An edge-welded bellows hangs inside a tube, with vacuum between the two and air inside the bellows. This part joins the bellows' upper end to the tube's upper end, vacuum-tight, 400 times a year. The tube is 34.93 mm outside and 31.73 mm inside, in 304. The bellows is 30 mm outside and 15 mm inside, of 0.1 mm 316L diaphragms, and is welded on at its outer edge, 2 to 5 mm below the tube's end. A stem 13.9 mm in diameter slides through the middle without touching. Above the tube's end there is 3 mm of room, in a bore of 37 mm. The load is 1 bar of air and the bellows' light spring force; bakes of the valve's body reach 250 °C.

The difficulty is to weld 0.1 mm foil to a solid ring. A thick edge would draw off the heat before it melts, so the ring ends in a lip 0.5 mm thick and 30 mm in diameter, flush with the bellows. A relief 1.5 mm wide, cut down to 27 mm, separates the lip from the body.

Above the relief a short 31.67 mm spigot centres the cap in the tube. A flange 1.5 mm thick, of the tube's own diameter, rests on its end, so the second seam runs along an open outer edge. The flange uses half of the 3 mm of room above.

The 15 mm hole leaves about 0.5 mm round the stem. 316L matches the bellows and welds well to 304. Every surface is round about one axis, so the cap is turned from bar and parted off.

CAD program (build123d, mm):

```python
"""Bellows cap, upright: z = 0 is the lip's lower face, where the bellows is welded on; the tube's end lies at z = 3."""

from build123d import *

TUBE_D = 34.925
TUBE_BORE = 31.725
BELLOWS_D, BELLOWS_BORE, WELD_LIP = 30, 15, (27, 0.5, 1.5)  # lip: root, thickness, relief behind it
CAP_T, CAP_FLANGE = 4.5, 1.5


def turned(*points):
    """Revolves a half section of (radius, z) points about z."""
    with BuildPart() as body:
        with BuildSketch(Plane.XZ):
            Polygon(*points, align=None)
        revolve(axis=Axis.Z)
    return body.part


def groove(radius, root_d, start, width):
    """The points of a groove in a rising half section; here the relief behind the lip."""
    return (radius, start), (root_d / 2, start), (root_d / 2, start + width), (radius, start + width)


rim, hole, lip, (root, thick, relief) = TUBE_BORE / 2 - 0.03, BELLOWS_BORE / 2, BELLOWS_D / 2, WELD_LIP
seat = CAP_T - CAP_FLANGE

result = turned((hole, 0), (lip, 0), *groove(lip, root, thick, relief)[:3], (rim, thick + relief), (rim, seat), (TUBE_D / 2, seat), (TUBE_D / 2, CAP_T), (hole, CAP_T))
```
